Toothed-belt pulleys sit on keyed shaft ends of 35 and 38 mm, and something must stop them from creeping off. Each shaft ends 1 mm inside the pulley's outer face and has an M12 thread in its middle, for an M12 × 30 screw on a locking washer of 19.5 mm outside diameter. The keyway in the pulley reaches 22.9 mm from the axis at most. The belt's teeth begin about 35 mm from the axis on the smallest pulley, and at the tightest place 35 mm is free beyond the pulley's face. One piece should serve all five shafts of a machine, 150 a year.

A standard M12 washer is 24 mm wide and would drop into the pulley's bore, so I turn a disc of 56 mm. It covers the bore and the keyway of both shaft sizes and stays 7 mm inside the smallest pulley's teeth.

Because the shaft ends 1 mm short, the disc bears on the pulley alone and clamps it against the shaft's shoulder. It therefore bends between the screw's head and the edge of the bore, and I make it 8 mm thick. With the locking washer and the head, the stack is 22.5 mm high, within the 35 mm.

C45 bright bar is drilled to 13.5 mm, parted off and faced. The outer edges have 0.5 mm chamfers. It is blackened against rust.

The part in CadQuery (millimetres):

```python
"""Shaft washer."""

import cadquery as cq

WASHER = (56, 8)
BUSH_EDGE = 0.5
METRIC = {5: (0.8, 5.5, 8.5, 4), 6: (1, 6.6, 10, 5), 8: (1.25, 9, 13, 6), 10: (1.5, 11, 16, 8), 12: (1.75, 13.5, 18, 10),
          14: (2, 15.5, 21, 12), 16: (2, 17.5, 24, 14), 20: (2.5, 22, 30, 17), 24: (3, 26, 36, 19)}


def bush(bore, outside, length):
    return (
        cq.Workplane("XY")
        .circle(outside / 2)
        .extrude(length)
        .edges("%CIRCLE")
        .chamfer(BUSH_EDGE)
        .faces(">Z")
        .workplane(origin=(0, 0, length))
        .hole(bore)
    )


result = bush(METRIC[12][1], *WASHER)
```
